We need the weather cover for the centre body of a spraying drone, 2,000 a year. Heights are from the arm plane.

- The body is twelve-sided, 150 mm from centre to flat, with its rim at 28 mm. A foam gasket 4 mm thick lies on the rim and should be squeezed to 2.7 mm.
- Four posts with M4 threads end at 28 mm, at x ±30, y ±138.
- Six arms leave at 60° steps, the first along +x. Each wears a round cap 51.6 mm across; its 58 mm flange starts 165.2 mm from the centre.
- Electronics reach 55 mm up near the middle and, 30° forward of +x and of −x, 42 mm up at 142 mm radius. Ahead of y −100 they stay under 39 mm, and ahead of y −137 under 36 mm. Satellite and radio aerials work through the cover.
- The battery slides out forward (−y) with its top at −38 mm.
- A 70 g camera goes on the front at arm height: two M3 screws 52 mm apart, with an 11 mm boss between. An 8 mm snap-in vent for a 2 mm wall goes on top.

Expect sun, spray and hose washing.

Aerials must see through the cover and the sun is on it all season, so it is moulded in ASA with a 2 mm wall. The vent and camera holes are drilled afterwards.

The skirt stands 164 mm from centre to flat at its hem, just inside the cap flanges, and ends at −36 mm, 2 mm above the battery's path. Six notches of 26.5 mm radius, open at the hem, let the cover drop over the arm caps; the flanges hide their arched edges.

Four screw wells reach down to the posts. Their floors land on the post tops, so the screws can't over-squeeze the gasket. But the wells catch water inside the gasket's ring, and past a bare screw it would seep through the 5 mm hole in each floor to the electronics. So each M4 screw gets a stainless washer under its head, 8 mm across with a 4.3 mm bore, and with EPDM bonded over its whole underside. Wherever it lies in the 8.8 mm well, its rubber overlaps the hole by at least 1.1 mm, and the screw keeps its 0.5 mm of play to each side. The washer is 1.5 mm thick, which leaves an M4 x 8 screw 4.5 mm of thread in the post. A 1.2 mm rib runs all round with its crest at 30.7 mm and presses the foam to 2.7 mm.

The roof is faceted and rises to 93 mm, with a channel down the middle and a scoop over each side arm. Both stay above the electronics.

CAD program (CadQuery, mm):

```python
"""Canopy."""

import math
import cadquery as cq

ARMS = 6
DRAFT = 0.6  # mouldings
LEAN = math.tan(math.radians(DRAFT))
DECK_A = 150
DECK_H = 28
CANOPY_POSTS = [(x, y) for x in (-30, 30) for y in (-138, 138)]
GASKET_GAP = 2.7
CANOPY_A, CANOPY_WALL, CANOPY_EDGE = 164, 2, 4
CANOPY_HEM, CANOPY_SHOULDER, CANOPY_TOP = -36, 35, 93
VENT_Y, VENT_D, CHANNEL_Z = 56, 8, 80
CAMERA_Z, CAMERA_SCREWS = 0, (-26, 26)
CAP_D = 50
Z = cq.Vector(0, 0, 1)


def regular(sides, apothem):
    """Corners of a regular outline that has a flat toward +x."""
    r = apothem / math.cos(math.pi / sides)
    return [(r * math.cos(a), r * math.sin(a)) for a in ((2 * k + 1) * math.pi / sides for k in range(sides))]


def boss(d, places, z, length, lean=0.0):
    """Round upright bosses or pins, d across at each place and narrowing by lean along the way."""
    level = cq.Workplane("XY", origin=(0, 0, z)).pushPoints(places)
    if lean:
        cone = cq.Solid.makeCone(d / 2, d / 2 - lean * length, length)
        return level.eachpoint(lambda loc: cone.moved(loc), True)
    return level.circle(d / 2).extrude(length)


def spun(point, angle):
    x, y = point
    a = math.radians(angle)
    return x * math.cos(a) - y * math.sin(a), x * math.sin(a) + y * math.cos(a)


def facet(at, heading, lean):
    """A face through a point; it looks toward heading (0 is +x) and leans back from upright (90 is a roof, -90 a floor)."""
    h, b = math.radians(heading), math.radians(lean)
    return cq.Vector(at), cq.Vector(math.cos(h) * math.cos(b), math.sin(h) * math.cos(b), math.sin(b))


def on_facet(plane_facet, u, up):
    """A frame on a facet, z outward: u to the right as seen from outside, up along its slope."""
    at, normal = plane_facet
    across = Z.cross(normal).normalized()
    return cq.Plane(at + across * u + normal.cross(across) * up, xDir=across, normal=normal)


def paired(facets):
    return [*facets, *[(cq.Vector(-p.x, p.y, p.z), cq.Vector(-n.x, n.y, n.z)) for p, n in facets]]


def faceted(facets, edge, grow=0):
    """A block trimmed to the facets, all edges rounded; grow moves its whole skin outward."""
    body = cq.Workplane("XY").box(1400, 1400, 1400)
    for at, normal in facets:
        outside = cq.Workplane(cq.Plane(at - normal * edge, normal=normal)).rect(4000, 4000).extrude(4000)
        body = body.cut(outside)
    hollow = body.solids().val().shell([], edge + grow)
    skin = max(hollow.Shells(), key=lambda s: s.Area())
    return cq.Workplane(obj=cq.Solid.makeSolid(skin))


ARM_ANGLES = [360 / ARMS * k for k in range(ARMS)]


def arm_plane(angle, r):
    return cq.Plane((*spun((r, 0), angle), 0), xDir=(*spun((0, 1), angle), 0), normal=(*spun((1, 0), angle), 0))


ROOF = [
    *[facet((*spun((CANOPY_A, 0), a), CANOPY_HEM), a, 1.2) for a in range(0, 360, 30)],
    facet((0, 0, CANOPY_HEM - 30), 0, -90), facet((0, 0, CANOPY_TOP), 0, 90),
    facet((0, -CANOPY_A, CANOPY_SHOULDER), -90, 70.5), facet((0, CANOPY_A, CANOPY_SHOULDER), 90, 52),
    *paired([facet((CANOPY_A, 0, CANOPY_SHOULDER + 2), 0, 49), facet((142, -82, CANOPY_SHOULDER + 7), -30, 55),
             facet((142, 82, CANOPY_SHOULDER + 3), 30, 46), facet((82, 142, CANOPY_SHOULDER + 3), 60, 46)])]
CHANNEL = [
    facet((0, -CANOPY_A, CANOPY_SHOULDER - 1), 90, -75), facet((0, 0, 130), 0, 90), facet((0, -190, 0), -90, 0), facet((0, 30, 0), 90, 0),
    *paired([facet((44, -CANOPY_A, CANOPY_SHOULDER), 15, -25)])]
GUTTER = [facet((0, 0, CHANNEL_Z), 0, -90), facet((0, 0, 125), 0, 90), facet((0, -30, 0), -90, 0),
          facet((0, 190, 0), 90, 0), *paired([facet((22, 0, CHANNEL_Z), 0, -25)])]
SCOOP = [
    facet((CANOPY_A, 0, CANOPY_SHOULDER + 5), 180, -70), facet((70, 0, CANOPY_TOP), 183, -30), facet((0, 0, 130), 0, 90), facet((190, 0, 0), 0, 0),
    facet((90, -92, 62), -68, -35), facet((150, 34, 45), 86, -35)]


def canopy_form(inset):
    """The canopy as a solid, inset under its skin: twelve-sided skirt, faceted roof, a channel down the middle and a scoop over each side arm."""
    scoop = faceted(SCOOP, 2, inset)
    form = faceted(ROOF, CANOPY_EDGE, -inset)
    for hollow in (faceted(CHANNEL, 2, inset), faceted(GUTTER, 2, inset), scoop, scoop.mirror("YZ")):
        form = form.cut(hollow)
    return form


def arch(angle, r, start, length):
    """A notch for a root cap, open at the hem."""
    return (
        cq.Workplane(arm_plane(angle, start))
        .moveTo(r, 0)
        .threePointArc((0, r), (-r, 0))
        .lineTo(-r - 2, CANOPY_HEM - 4)
        .lineTo(r + 2, CANOPY_HEM - 4)
        .close()
        .extrude(length)
    )


ARCH_R, WELL_D, WELL_HOLE = CAP_D / 2 + 1.5, 8.8, 5
SEAL_RIB_A, SEAL_RIB_T, SEAL_RIB_H = DECK_A - 1.7, 1.2, 40
CAMERA_FRAME = on_facet(ROOF[9], 0, CAMERA_Z - CANOPY_HEM)

cavity = canopy_form(CANOPY_WALL).cut(boss(WELL_D + 3.2, CANOPY_POSTS, DECK_H, 40, -LEAN))
canopy = canopy_form(0).cut(cavity)

# a rib all round bears on the gasket
crest = cq.Workplane("XY", origin=(0, 0, DECK_H + GASKET_GAP))
rib = (
    crest.polyline(regular(12, SEAL_RIB_A + SEAL_RIB_T / 2)).close().extrude(SEAL_RIB_H, taper=-DRAFT, combine=False)
    .cut(crest.polyline(regular(12, SEAL_RIB_A - SEAL_RIB_T / 2)).close().extrude(SEAL_RIB_H, taper=DRAFT, combine=False))
    .intersect(canopy_form(CANOPY_WALL / 2))
)
canopy = canopy.union(rib)

canopy = canopy.cut(boss(WELL_D, CANOPY_POSTS, DECK_H + CANOPY_WALL, 40, -LEAN))  # screw wells; a rubber-faced washer, 8 mm across, seals each floor
canopy = canopy.cut(boss(WELL_HOLE, CANOPY_POSTS, DECK_H, CANOPY_WALL))
canopy = canopy.cut(cq.Workplane("XY", origin=(0, 0, CANOPY_HEM)).rect(400, 400).extrude(-50))
for angle in ARM_ANGLES:
    canopy = canopy.cut(arch(angle, ARCH_R, CANOPY_A - 8, 12))

vent = (
    cq.Workplane("XY", origin=(0, VENT_Y, CANOPY_TOP + 0.2))
    .circle(VENT_D / 2)
    .extrude(-(CANOPY_TOP - CHANNEL_Z + CANOPY_WALL + 1))
)
camera_screws = (
    cq.Workplane(CAMERA_FRAME)
    .pushPoints([(x, 0) for x in CAMERA_SCREWS])
    .circle(3.4 / 2)
    .extrude(-(CANOPY_WALL + 1))
)
camera_window = cq.Workplane(CAMERA_FRAME).circle(12 / 2).extrude(-(CANOPY_WALL + 1))
canopy = canopy.cut(vent).cut(camera_screws).cut(camera_window)

result = canopy
```
